- 200,000 a year, for a micro linear servo; it turns a gear's rotation into travel of a nut.
- Datum: outer face of the frame's front bearing boss; positions in mm along the axis, rearward positive.
- Bearings: bore 1.24 from 0 to 1.05, bore 0.86 from 15.25 to 16.3. The screw goes in from the front and is wound through the nut.
- Nut: right-hand thread 1.2 × 0.3, bore 1.0, 3.5 long; its ends reach 1.5 and 14.8.
- Gear: seats at −0.39, on the floor of a recess 1.8 in diameter and 0.22 deep that faces the boss. Bore 0.88, narrowed to 0.83 by three flats, both moulded to −0.02/+0.04. It must turn freely on the tip to find mesh before it grips; the pinion is already in place, and its free end is at −1.90.
- Rear: a cap of 0.80 bore is pressed on over 0.85; total end float 0.18.
- Loads: 2.2 N thrust at 7,400 rpm; 1.07 N mm and up to 10 N at stall.

The screw goes in from the front, so behind the gear its diameters step down toward the rear. The rear journal is 0.82 mm, below the thread's 0.88 mm root, and slips through the nut's 1.0 mm bore. The front journal is the plain 1.2 mm diameter.

A ring, 1.7 mm across and 0.3 mm long, takes thrust on the front boss and is the gear's shoulder; it fits the gear's recess. In front of it a 0.9 mm seat, 1.2 mm long, grips the gear. The tip beyond is 0.79 mm, so that the gear can turn there until it meshes. A gear at the bottom of its tolerance has only 0.81 mm between its flats: it would grip a tip of 0.82 mm, the rear journal's size, by 0.01 mm, and has 0.02 mm of play on this one.

Stall torque gives 16 × 1.07 / (π × 0.88³) = 8 MPa at the root, so strength is no issue; straightness is. I turn it from 303 bar and cut the thread in the same chucking, which keeps thread and journals in line. At 19.8 mm long it is too slender to cut far from the collet, so it is finished in short sections.

The model, in CadQuery:

```python
"""Lead screw. Along z from its rear end, inside the cap (COLLAR in the names), forward to the tip.

The brief's datum is at z = 17.24 with the end float shared equally. Names ending in _Y are positions
along the brief's axis, rearward positive, but from a point 8.75 behind its datum.
"""

import math
import cadquery as cq

CHANNEL_Y = -0.6
ROOM_L = 14.2
END_WALL = 0.6
CHANNEL_L = ROOM_L + 2 * END_WALL
FRONT_Y, REAR_Y = CHANNEL_Y - CHANNEL_L / 2, CHANNEL_Y + CHANNEL_L / 2
BOSS_L = 0.45
END_FLOAT = 0.18  # set on a frame conditioned to 50% humidity, which at 80% and 30 K warmer grows 0.15 more
THREAD_D, PITCH, ROOT_D, ROOT_FLAT = 1.2, 0.3, 0.88, 0.07
JOURNAL_D, SEAT_D, TIP_D, TIP_CHAMFER = 0.82, 0.9, 0.79, 0.1  # the tip turns freely in the tightest gear, 0.81 between flats
THRUST_D = 1.7
THRUST_L = 0.3
SEAT_L = 1.2  # the gear slides over the tip into mesh before its seat grips it
COLLAR_GRIP_L = 0.85
COLLAR_Y = REAR_Y + BOSS_L + END_FLOAT / 2
THRUST_Y = FRONT_Y - BOSS_L - END_FLOAT / 2
GEAR_Y = THRUST_Y - THRUST_L
SCREW_END_Y, SCREW_TIP_Y = COLLAR_Y + COLLAR_GRIP_L, -11.3
SCREW_L = SCREW_END_Y - SCREW_TIP_Y
THREAD_FROM = SCREW_END_Y - (CHANNEL_Y + ROOM_L / 2) + END_FLOAT
THREAD_TO = SCREW_END_Y - (CHANNEL_Y - ROOM_L / 2) - PITCH
THRUST_FACE, SHOULDER = SCREW_END_Y - THRUST_Y, SCREW_END_Y - GEAR_Y


def thread_turn(tip_d, flat, base_d):
    """One right-hand turn about z of a 60 degree tooth, flat wide at tip_d; it starts on +y."""
    half = flat / 2 + abs(base_d - tip_d) / 2 * math.tan(math.radians(30))
    return (
        cq.Workplane("XZ")
        .polyline([(tip_d / 2, -flat / 2), (base_d / 2, -half), (base_d / 2, half), (tip_d / 2, flat / 2)])
        .close()
        .sweep(cq.Wire.makeHelix(PITCH, PITCH, THREAD_D / 2), isFrenet=True, transition="transformed", combine=False)
        .rotate((0, 0, 0), (0, 0, 1), 90)
    )


groove = thread_turn(ROOT_D, ROOT_FLAT, THREAD_D + 0.04).val()
grooves = (
    cq.Workplane("XY")
    .pushPoints([(0, 0, THREAD_TO - (k + 1) * PITCH) for k in range(int((THREAD_TO - THREAD_FROM) / PITCH) + 2)])
    .eachpoint(lambda loc: groove.moved(loc))
)
screw = (
    cq.Workplane("XZ")
    .polyline([
        (0, 0), (JOURNAL_D / 2 - TIP_CHAMFER, 0), (JOURNAL_D / 2, TIP_CHAMFER), (JOURNAL_D / 2, THREAD_FROM),
        (THREAD_D / 2, THREAD_FROM + (THREAD_D - JOURNAL_D) / 2), (THREAD_D / 2, THRUST_FACE),
        (THRUST_D / 2, THRUST_FACE), (THRUST_D / 2, SHOULDER), (SEAT_D / 2, SHOULDER),
        (SEAT_D / 2, SHOULDER + SEAT_L), (TIP_D / 2, SHOULDER + SEAT_L + TIP_CHAMFER),
        (TIP_D / 2, SCREW_L - TIP_CHAMFER), (TIP_D / 2 - TIP_CHAMFER, SCREW_L), (0, SCREW_L),
    ])
    .close()
    .revolve(360, (0, 0, 0), (0, 1, 0))
    .cut(grooves)
)

result = screw
```
